The longest fingertip of a robot hand, reaching 54 mm beyond its joint, needs a metal core inside its cover and rubber pad. With the joint's pivot as origin, x toward the tip and z toward the gripping side, the core turns on a 3 mm dowel between bush faces 8 mm apart. A 2.5 mm dowel at x = -4.2, z = -3.5 takes both a 1.5 mm thick link that bends the tip and the 0.55 mm wire hook of a return spring, side by side. A handle presses on the pad with 12.3 N at x = 20. The cover stands on the core's back with two screw bosses, at x = 12 and 39, and the pad needs a key along the front. When the finger is open, a flat on the core's rear end, behind the pivot, must rest on the previous segment. 1,000 a year, for dry indoor use.

I make this as a short lug with a long flat tang, milled from 7075-T6 and 7.9 mm wide throughout, so it runs between the bush faces with 0.05 mm a side. The lug holds the pivot and the link's pin. A 2.8 mm slot is sawn through both; link and hook together take 2.05 mm, which leaves 0.75 mm.

The tang is 4 mm thick and runs to x = 44, so the pad is backed along most of its length and the cover's two bosses stand 27 mm apart. Two 2.4 mm holes at x = 12 and 39 let screws pass from the gripping side into the cover. At the first hole the handle's load bends the tang with 12.3 N x 8 mm, under 7 MPa, so strength doesn't set its thickness. The straight rear face between the lug's two rounds is the stop for the open finger.

The part in CadQuery (millimetres):

```python
"""Long tip core."""

import math
import cadquery as cq

PIVOT_D, PIN_D = 3, 2.5  # ISO 8734 dowels, hardened and ground to h6, 0 to 0.006 under size
PRESS = 0.02
LEAD_IN = 0.3
PIVOT_SEAT, PIN_SEAT = PIVOT_D - PRESS, PIN_D - PRESS
TAPPING_CLEAR = 2.4
TIP_HORN = (5.5, -140)
SLOT_W = 2.8
LUG_HALF = 3.95
LUG_R = 3
HORN_R = 2.3
TANG_HALF = 2
TANG_SCREW = 12
TANGS = {"Long tip core": 44, "Medium tip core": 34, "Tip core": 23}


def polar(radius, angle):
    return complex(radius * math.cos(math.radians(angle)), radius * math.sin(math.radians(angle)))


def spot(pin, along=0):
    """x and z of a pin given by radius and angle about a pivot at x = along."""
    return along + polar(*pin).real, polar(*pin).imag


def belt(circles):
    """The outline of a belt laid anticlockwise round corners (u, v) and circles (u, v, r); a negative r is a hollow."""
    circles = [(complex(*c[:2]), c[2] if len(c) > 2 else 0) for c in circles]
    runs = []
    for (a, ra), (b, rb) in zip(circles, circles[1:] + circles[:1]):
        run = b - a
        angle = math.atan2(run.imag, run.real) - math.acos((ra - rb) / abs(run))
        out = complex(math.cos(angle), math.sin(angle))
        runs.append((a + ra * out, b + rb * out))
    start = runs[0][0]
    outline = cq.Workplane("XZ").moveTo(start.real, start.imag)
    for (_, b), (c, _) in zip(runs, runs[1:] + runs[:1]):
        outline = outline.lineTo(b.real, b.imag)
        if abs(c - b) > 1e-6:
            outline = outline.tangentArcPoint((c.real, c.imag), relative=False)
    return outline.close()


def cross_bore(at, d, half, lead=LEAD_IN):
    """A through hole along y with a lead-in at both mouths."""
    r = d / 2
    return (
        cq.Workplane("XY")
        .polyline([(0, -half), (r + lead, -half), (r, lead - half), (r, half - lead), (r + lead, half), (0, half)])
        .close()
        .revolve(360, (0, 0, 0), (0, 1, 0))
        .translate((at[0], 0, at[1]))
    )


def tang_screws(core):
    return TANG_SCREW, TANGS[core] - 5


TIP_WEB = [(-7.5, -45), (12.5, 45)]  # the slot's floor, in x and z

name = "Long tip core"

horn, end = spot(TIP_HORN), TANGS[name]
back = horn[1] - HORN_R

core = belt(
    [
        (0, 0, LUG_R),
        (*horn, HORN_R),
        (7.6, back),
        (9.4, -TANG_HALF - 1.8, -1.8),
        (end, -TANG_HALF),
        (end, TANG_HALF),
        (7, TANG_HALF + 4, -4),
    ]
).extrude(LUG_HALF, both=True)

link_slot = (
    cq.Workplane("XZ")
    .polyline([(-12, -45), *TIP_WEB, (-12, 45)])
    .close()
    .extrude(SLOT_W / 2, both=True)
)

screw_holes = (
    cq.Workplane("XY")
    .pushPoints([(x, 0) for x in tang_screws(name)])
    .circle(TAPPING_CLEAR / 2)
    .extrude(TANG_HALF, both=True)
)

result = (
    core.cut(link_slot)
    .cut(cross_bore((0, 0), PIVOT_SEAT, LUG_HALF))
    .cut(cross_bore(horn, PIN_SEAT, LUG_HALF))
    .cut(screw_holes)
)
```
